Forty of these are needed a year, two per robot. Each carries a distance switch that looks far ahead at the floor, so that the robot can stop before a stair.

The sensor stands above a level 1.5 mm aluminium sheet and looks down through an opening in it. Datum: the sheet's top, directly below the middle of the sensor's window; x points along the beam's heading. The window is 9.5 mm up, and the beam dips 40° below the horizontal. The opening runs from x = 5 to 19 and is 22 mm wide.

The sensor is 31 mm wide, 20 long along the beam and 11 thick, and weighs 20 g. Two 3.2 mm holes run through its thickness, 12.7 mm to each side and 8 mm behind the window. The sheet's underside is in a scanner's view, so nothing may come through. Left and right sensors have mirrored headings.

The scanner's view rules out screws through the sheet, so the holder is bonded on top of it. It is a plain wedge of PA12, printed because its slope then needs no machining.

The slope is 40°, and lies half the sensor's thickness, 5.5 mm, below the beam. From x = −3 to −22 the wedge rises from about 5 to 21 mm. Its front edge ends 8 mm behind the opening, so neither wedge nor glue gets into the beam. At 34 mm it is slightly wider than the sensor.

Screws of 2.9 × 19 hold the sensor from above and bite 8 mm. Their 2.3 mm holes are 9 mm deep and end almost 3 mm above the sheet. The wedge is symmetrical about the beam; its heading is set when it is bonded, and one piece serves both sides.

CAD program (CadQuery, mm):

```python
"""Front track holder. A wedge that is bonded on the sheet, behind its opening."""

import math

import cadquery as cq

SPOT_SENSOR = (31, 20, 11)
SPOT_SCREWS = [(-12.7, 8), (12.7, 8)]
FRONT_TRACK_UP = 9.5
FRONT_TRACK_DIP = 40
GLUE = 0.1  # bond line

dip = math.radians(FRONT_TRACK_DIP)
sensor_down = SPOT_SENSOR[2] / 2
seat = cq.Plane(
    origin=(-sensor_down * math.sin(dip), 0, FRONT_TRACK_UP - sensor_down * math.cos(dip)),
    xDir=(0, 1, 0),
    normal=(math.sin(dip), 0, math.cos(dip)),
)


def seat_height(x):
    """Height of the sloped seat at x."""
    return seat.origin.z - (x - seat.origin.x) * math.tan(dip)


half = SPOT_SENSOR[0] / 2 + 1.5
holder = (
    cq.Workplane("XZ")
    .polyline([(-22, GLUE), (-3, GLUE), (-3, seat_height(-3)), (-22, seat_height(-22))])
    .close()
    .extrude(half, both=True)
)

# screw holes, square to the seat
screws = cq.Workplane(seat).pushPoints(SPOT_SCREWS).circle(2.3 / 2).extrude(9, both=True)

result = holder.cut(screws)
```
